A waste drawer pulls right out of the base of a heated bench station, and a tunnel must then keep a hand from the 230 V heaters and wires round it, guide the drawer and keep wax out of the base. Measured from the base's floor and front face, the drawer is 126.4 mm wide, its rim runs 45.2 up at the sides, its back wall only 41.2, and it reaches 261 back, through a front opening 128.8 wide and 46.4 high; a separate plate will close the tunnel's rear. From above, a hood at up to 99 °C, 92 wide and 130 long, centred 195 back, must hang into the tunnel down to 44.5, and enters it as the base is raised into place, while heated wells stand 105 either side of the middle, wires cross from 55 up, and the yearly number is 300.

The tunnel has to be closed to hands but open to the hood. It is 1.5 mm DC01 steel, laser cut, folded to a hat section and powder coated. One sheet forms the roof, both walls and the flanges that are spot welded to the base's floor. The coat goes on after welding. Silicone then seals the flanges and the rear plate to the floor, as spot welds alone would let wax through.

Inside it is 128.8 wide and 46.4 high, flush with the front opening. That leaves the drawer 1.2 on each side and 1.2 above, so the walls guide it without separate side rails.

It is 270 long and starts 5 behind the base's front, so it ends 14 past the drawer. The rear plate fits in that length.

The roof's opening is 96 x 134, 2 larger than the hood all round. The gap lets the hood enter as the base comes up and keeps its heat from passing straight into the steel, yet it is too narrow for a finger.

The tunnel doesn't keep a hand from the hood itself. With the drawer out, the hood's underside is bare and within reach, and at 99 °C it burns. A guard in the 3.3 between the hood and the drawer's back wall would soon be hot too, so a sign has to warn. The base's designer is asked for a hot-surface sign, ISO 7010 W017, on the base just above the drawer's front, as a sign on the drawer would go away with it. A triangle 25 wide and 22 high, with its lower edge 52 above the base's floor, fits there: the drawer's front ends at 50.5 and the deck's skirt starts at 78.5. The station must cool before anyone reaches in, and its manual must say so. The model below has only the tunnel: the sign belongs to the base, the rear plate is a piece of its own, and the silicone goes on after the coat.

CAD program (build123d, mm):

```python
"""Guide. A tunnel that guides the drawer and keeps a hand from heaters and wires; the hood fills its roof's opening to 2 all round.

z = 0 is the base's floor; y = 0 lies 5 in front of the base's front face, and y runs back.
"""

from build123d import *

T = 1.5
PLATE_Y = 200
DRAWER_T = 1.2
DRAWER_W = 124
DRAWER_H = 40
DRAWER_PLAY = 1.2
RUNNER_T = 4
GUIDE_X, GUIDE_H = DRAWER_W / 2 + DRAWER_T + DRAWER_PLAY, RUNNER_T + DRAWER_T + DRAWER_H + DRAWER_PLAY
GUIDE_Y, GUIDE_L = 10, 270
HOOD_W = 92
HOOD_L = 130


def inset(points, t):
    """The line that runs t to the left of the points."""
    p = [Vector(*q) for q in points]
    left = [Vector(a.Y - b.Y, b.X - a.X).normalized() for a, b in zip(p, p[1:])]
    mitres = [left[0], *((m + n) / (1 + m.dot(n)) for m, n in zip(left, left[1:])), left[-1]]
    return [a + t * m for a, m in zip(p, mitres)]


def folded(points, t=T, radii=None):
    """The section of a folded sheet: one face runs through the points, the metal lies to their left."""
    p, q = inset(points, 0), inset(points, t)
    with BuildSketch() as section:
        Polygon(*p, *q[::-1], align=None)
        for k, r in enumerate(radii or [t] * (len(p) - 2), 1):
            outer, inner = (p[k], q[k]) if (p[k] - p[k - 1]).cross(p[k + 1] - p[k]).Z > 0 else (q[k], p[k])
            fillet(section.vertices().sort_by_distance(inner)[0], r)
            fillet(section.vertices().sort_by_distance(outer)[0], r + t)
    return section.sketch


with BuildPart() as guide:
    with BuildSketch(Plane.XZ.offset(-GUIDE_Y)):
        add(folded([(-GUIDE_X - 18, 0), (-GUIDE_X, 0), (-GUIDE_X, GUIDE_H), (GUIDE_X, GUIDE_H), (GUIDE_X, 0), (GUIDE_X + 18, 0)]))
    extrude(amount=-GUIDE_L)
    with BuildSketch(Plane.XY.offset(GUIDE_H)), Locations((0, PLATE_Y)):
        RectangleRounded(HOOD_W + 4, HOOD_L + 4, 2)
    extrude(amount=T, mode=Mode.SUBTRACT)

result = guide.part
```
